The base of a motion platform is a flat box with a deck 342 mm above its bottom plate. Near each corner an upright web must support the deck on either side of a central spine.
- Distances count from the spine's mid-plane; the spine is 15 mm thick. The outer wall crosses the web's mid-plane at 332.5 mm, at 60° to it.
- Deck screws, M5: at 90, 170 and 305 mm. Bottom screws, M5: at 90 and 305 mm.
- A belt 30 mm wide, on edge, crosses the web with its middle 273 mm above the bottom plate. As its arm swings, its two strands stay between 185 and 300 mm.
- A fitter may stand on the deck: 1 kN.
- Sixty a year, as light as is practical.

The web only has to keep two plates apart and let a belt through, so it is a flat piece of 10 mm 6061-T6, laser-cut. Ten millimetres is set by the edges: they take M5 threads, and 2.5 mm of metal remains on each side.

It runs from 7.7 to 326 mm, which leaves 0.2 mm at the spine and 3 mm at the slanting wall, so neither needs fitting. The belt's window spans 180 to 312 mm and is 52 mm high, which gives 11 mm above and below the belt. Its corners have 10 mm radii.

Below it a round opening of 180 mm takes out weight. A 22 mm bridge remains between the two, and 43 mm above the window, enough for the deck's threads, which are 14 mm deep. After cutting, the edges are drilled and tapped, and the web is anodised.

The part in CadQuery (millimetres):

```python
"""Corner web."""

import cadquery as cq

PITCH = {3: 0.5, 4: 0.7, 5: 0.8, 6: 1, 8: 1.25, 10: 1.5, 12: 1.75, 20: 2.5}  # ISO coarse threads
CORE = {3: 2.5, 4: 3.3, 5: 4.2, 6: 5, 8: 6.8, 10: 8.5, 12: 10.2, 20: 17.5}  # tap drills
FOOT = (160, 190, 20)
BEAM = 110
BEAM_TOP = FOOT[2] + BEAM
SADDLE_FLANGE = 12
SADDLE_TOP = BEAM_TOP + 2 + SADDLE_FLANGE
TABLE = (330, 190, 15)
TABLE_TOP = SADDLE_TOP + TABLE[2]
TABLE_RECESS = 2
RING = dict(bore=80, outside=165, width=22, pitch=124, inner=97, outer=148, holes=10, sink=5.4, turn=18)  # crossed rollers
RING_Z = TABLE_TOP - TABLE_RECESS
SWIVEL_Z = RING_Z + RING["width"]
SWIVEL_T = 27
RADIAL = dict(w=34, h=29, waist=25, top=48, gap=7.5, body=66, length=112, along=62, across=82, flange=100, lip=18)  # size 35 flanged
BOTTOM_Z = SWIVEL_Z + SWIVEL_T + RADIAL["top"]
BOTTOM_T = 6
FLOOR_Z = BOTTOM_Z + BOTTOM_T
WALL_H = 342
WALL_T = 10
OPENING_D = 180
SPINE_T = 15
WEB_W = 326
WEB_SCREWS = (90, 170, 305)
BELT_Z = 533


def drill(face, places, diameter, depth):
    return face.pushPoints(places).circle(diameter / 2).extrude(-depth)


def tap(face, places, size, depth):
    """Blind tapped holes: the thread, and the core three pitches deeper."""
    thread = drill(face, places, size, depth)
    return thread.union(drill(face, places, CORE[size], depth + 3 * PITCH[size]))


x0 = SPINE_T / 2 + 0.2
top = cq.Workplane(cq.Plane(origin=(0, WALL_H, 0), xDir=(1, 0, 0), normal=(0, 1, 0)))
low = cq.Workplane("XZ")

opening = cq.Workplane("XY").moveTo(175, 135).circle(OPENING_D / 2).extrude(WALL_T, both=True)
window = (
    cq.Workplane("XY", origin=(246, BELT_Z - FLOOR_Z, 0))
    .box(132, 52, 2 * WALL_T)
    .edges("|Z")
    .fillet(10)
)  # for the belt

result = (
    cq.Workplane("XY", origin=(x0, 0, 0))
    .box(WEB_W - x0, WALL_H, WALL_T, centered=(False, False, True))
    .cut(opening)
    .cut(window)
    .cut(tap(top, [(x, 0) for x in WEB_SCREWS], 5, 14))
    .cut(tap(low, [(x, 0) for x in WEB_SCREWS[::2]], 5, 16))
)
```
